A slit collar grips the spindle of a dividing head while it cuts. This screw draws the collar's two jaws together when the operator swings a hand lever.

Distances run along the screw, inward from the outer face of a washer on the housing.

- Washer: 13 mm bore, 24 mm outside.
- Clearance bores of 12.5 mm through housing, pillar and near jaw, up to 89.5 mm.
- Far jaw: threaded M12 × 1.5 from 91.5 to 128.5 mm.
- Lever: crosswise, its axis 10.5 mm outside the washer. It has an M10 stud 12 mm long and a 14 mm shoulder, which must seat 11.5 mm from the screw's axis.
- Hand force: 100 N, at 89.5 mm from the screw's axis. It must give a pull of at least 4,000 N.
- Clamped and freed many times a day, among chips and coolant.
- 600 needed a year.

Friction at thread and washer decides the pull. At a coefficient of 0.12, thread and washer together act like an arm of 2.1 mm, so 100 × 89.5 / 2.1 gives about 4,200 N. On the thread's 88 mm² that is 48 MPa, which C45 carries without hardening.

The screw is turned in one piece and blackened. Its shank reaches 112.5 mm past the washer, which puts 21 mm of thread in the far jaw. Only the last 30 mm is threaded. The thread therefore starts 9 mm before that jaw and cannot run out as the jaws close. The rest is a plain 12 mm shank, free in the 12.5 mm bores.

The head is 28 mm across and covers the whole washer. A 15 mm flat, cut 11.5 mm from the axis, takes the lever's shoulder. The M10 thread behind it is 15 mm deep, so the 12 mm stud seats on its shoulder before it bottoms. About 5 mm of steel stays behind the drill point.

The part in OpenSCAD (millimetres):

```openscad
// Clamp screw. z runs inward along its axis; the washer's outer face, from which the brief measures, is at z = -90.5.

$fn = 96;

EDGE = 0.5;
BODY_END = 88;
HUB_END = -110;
LEVER_Z = -101;
CLAMP_M = 12;
CLAMP_TIP = 22;
CLAMP_WASHER = 2.5;
CLAMP_SEAT = 11.5;
CLAMP_LEVER_D = 14;
CLAMP_LEVER_M = 10;
HUB_D = 28;
PITCH = 1.5;
eps = 0.01;

module rod(d, start, end) {
    translate([0, 0, start]) cylinder(d = d, h = end - start);
}

// A blind hole down from z = 0 with its drill point; a tapped one goes on deeper at its core size.
module tapped(m, depth) {
    core = m - PITCH;
    bottom = -depth - 2 * PITCH;
    rotate_extrude()
        polygon([
            [0, eps], [m / 2, eps], [m / 2, -depth],
            [core / 2, -depth], [core / 2, bottom],
            [0, bottom - 0.3 * core]
        ]);
}

module clamp_screw() {
    shoulder = -BODY_END - CLAMP_WASHER;
    rotate_extrude()
        polygon([
            [0, HUB_END],
            [HUB_D / 2 - EDGE, HUB_END],
            [HUB_D / 2, HUB_END + EDGE],
            [HUB_D / 2, shoulder - EDGE],
            [HUB_D / 2 - EDGE, shoulder],
            [CLAMP_M / 2, shoulder],
            [CLAMP_M / 2, CLAMP_TIP - EDGE],
            [CLAMP_M / 2 - EDGE, CLAMP_TIP],
            [0, CLAMP_TIP]
        ]);
}

module lever_place(angle, seat) {
    rotate([0, 0, angle]) translate([seat, 0, LEVER_Z]) rotate([0, 90, 0]) children();
}

difference() {
    clamp_screw();
    lever_place(0, CLAMP_SEAT) {
        rod(CLAMP_LEVER_D + 1, 0, 5);
        tapped(CLAMP_LEVER_M, 15);
    }
}
```
